- Guides the moving jaw of a carton gripper. Two rods lie side by side, 170 mm apart, with an air cylinder's piston rod between them.
- Each rod spans between two steel plates, 10 and 15 mm thick, whose inner faces are 645 mm apart. The plates' outer sides can be reached with a key.
- The jaw runs on recirculating ball bushings of 25 mm bore, two per rod, 165 mm apart, over a 180 mm stroke.
- The jaw grips well below the rods: 1,400 N acting 283 mm lower. That loads each bushing with 1.2 kN, up on one and down on the other.
- Up to 900 grips an hour in cardboard dust.
- 600 a year.

Balls roll on this rod under 1.2 kN, so its surface must be hard, ground and true to size. Hardened shafting in 25 mm is sold that way. It only has to be sawn to 645 mm, chamfered and tapped. Each end has a 1.5 mm chamfer: a sharp end would cut the bushings' seals and could knock out balls as the rod is pushed in.

The core stays soft under the hard skin, so each end takes an M10 thread 24 mm deep. A screw through each end plate pulls the plate against the rod's face.

Bending is highest with the jaw wide open. The couple on one rod, 198 N·m over 645 mm, makes end reactions of 307 N. The front bushing is then 445 mm from the far plate: 307 × 0.445 = 136 N·m over 1.53 cm³, or 89 MPa. That suits this steel, even treating the ends as free to tilt.

CAD program (build123d, mm):

```python
"""Guide rod."""

import functools
import math
from build123d import *

PITCH = {3: 0.5, 4: 0.7, 5: 0.8, 6: 1, 8: 1.25, 10: 1.5, 12: 1.75, 16: 2, 20: 2.5}
TAP_DRILL = {3: 2.5, 4: 3.3, 5: 4.2, 6: 5, 8: 6.8, 10: 8.5, 12: 10.2, 16: 14}
GUIDE_X = (-475, 170)
GUIDE_D = 25
X, Y, Z = Vector(1, 0, 0), Vector(0, 1, 0), Vector(0, 0, 1)
FROM_BASE = (Align.CENTER, Align.CENTER, Align.MIN)


def at(x=0.0, y=0.0, z=0.0, way=Z, across=None):
    """A place whose z points along way."""
    return Plane((x, y, z), x_dir=across or (Y if abs(Vector(way).X) > 0.9 else X), z_dir=way).location


def outline(points):
    """A polygon; a third number rounds that corner."""
    with BuildSketch() as sketch:
        Polygon(*[p[:2] for p in points], align=None)
        for x, y, radius in (p for p in points if len(p) == 3):
            fillet(sketch.vertices().sort_by_distance((x, y, 0))[0], radius)
    face = sketch.face()
    return face if face.normal_at().Z > 0 else -face


def section(points):
    """Half the section of a round piece about Z, from (radius, z); a third number chamfers that corner."""
    out = []
    for before, here, after in zip(points[-1:] + points, points, points[1:] + points[:1]):
        corner = Vector(here[:2])
        out += [corner + (Vector(p[:2]) - corner).normalized() * here[2] for p in (before, after)] if len(here) == 3 else [corner]
    return Plane.XZ * outline([(p.X, p.Y) for p in out])


@functools.cache
def tap_shape(size, depth):
    core, drilled = TAP_DRILL[size] / 2, depth + 3 * PITCH[size]
    return Solid.revolve(section([(0, 0), (size / 2, 0), (size / 2, -depth), (core, -depth), (core, -drilled), (0, -drilled - core * math.tan(math.radians(31)))]), 360, Axis.Z)


def tapped(size, depth, places):
    """Blind tapped holes, drilled three pitches deeper than the thread."""
    add([place * tap_shape(size, depth) for place in places], mode=Mode.SUBTRACT)


def rod(diameter, z0, z1, points=((0, 0),), mode=Mode.ADD):
    with Locations(*[(x, y, min(z0, z1)) for x, y in points]):
        Cylinder(diameter / 2, abs(z1 - z0), align=FROM_BASE, mode=mode)


with BuildPart() as part:
    rod(GUIDE_D, *GUIDE_X)
    chamfer(part.edges().filter_by(GeomType.CIRCLE), 1.5)       # spares the bushings' seals and balls
    tapped(10, 24, [at(z=GUIDE_X[0], way=-Z), at(z=GUIDE_X[1])])

result = part.part
```
